Please design the top rail of a low guard fence. It joins two end posts of 40 mm square tube, 1930 mm apart between centres. The posts are cut at 45° at the top, sloping so that the rail completes the corner, and the corner points of the centre lines are 570 mm above the floor. Five uprights of the same tube meet the rail from below.

People will lean on it: 500 N sideways at mid-length is the case to check, and it shouldn't give more than 10 mm. No open tube ends, because the powder here gets into everything. One per machine makes 20 a year.

With the posts already mitred, the rail gets a 45° cut at each end. The joints then close both tubes, so no powder enters and no caps are needed. The rail measures 1930 mm along its centre line, 1970 along the top and 1890 underneath.

The section has to match the posts for the mitres to meet, so it is 40 x 40 square tube; the wall is mine to choose. With 2 mm the section modulus is 3,540 mm³. Leaning gives 500 x 1930 / 4 = 241 N m, or 68 MPa, well inside S235. Deflection is 500 x 1930³ / (48 x 210,000 x 70,700) = 5.0 mm, half of what is allowed, without counting on the uprights.

It is sawn from stock and has no holes.

CAD program (build123d, mm):

```python
"""Right fence top. Drawn on end: the origin is one corner point of the centre lines, the rail runs along z, and its upper, longer side faces +Y."""

import functools
from build123d import *

RAIL_TUBE = (40, 40, 2)
RIGHT_FENCE_Y = (-1320, 610)
S235 = "mild steel S235"
ORANGE = "#f9a008 paint"
ON_BASE = (Align.CENTER, Align.CENTER, Align.MIN)
PIECES = {}


def listed(function, entry):
    """Enters a piece in PIECES under its function's name, and builds it once."""
    name = function.__name__.removeprefix("make_").replace("_", " ").capitalize()
    PIECES[name] = entry

    @functools.cache
    @functools.wraps(function)
    def build():
        part = function()
        part.label = name
        return part
    return build


def made(material, finish, **more):
    return lambda function: listed(function, {"folder": function.__name__.removeprefix("make_"), "material": material, "finish": finish, **more})


def tube(section, length, start=0, end=0, holes=()):
    """Rectangular tube along z; start and end tilt the cuts about x. holes: (d, point, way, depth)."""
    width, height, wall = section
    with BuildPart() as piece:
        with BuildSketch(Plane.XY.offset(-height)):
            RectangleRounded(width, height, 1.5 * wall)
            RectangleRounded(width - 2 * wall, height - 2 * wall, wall / 2, mode=Mode.SUBTRACT)
        extrude(amount=length + 2 * height)
        split(bisect_by=Plane(Rot(start, 0, 0)), keep=Keep.TOP)
        split(bisect_by=Plane(Pos(0, 0, length) * Rot(end, 0, 0)), keep=Keep.BOTTOM)
        for d, point, way, depth in holes:
            with Locations(Plane(point, z_dir=way)):
                Cylinder(d / 2, depth, align=ON_BASE, mode=Mode.SUBTRACT)
    return piece.part


@made(S235, ORANGE)
def make_right_fence_top():
    return tube(RAIL_TUBE, RIGHT_FENCE_Y[1] - RIGHT_FENCE_Y[0], start=-45, end=45)


result = make_right_fence_top()
```
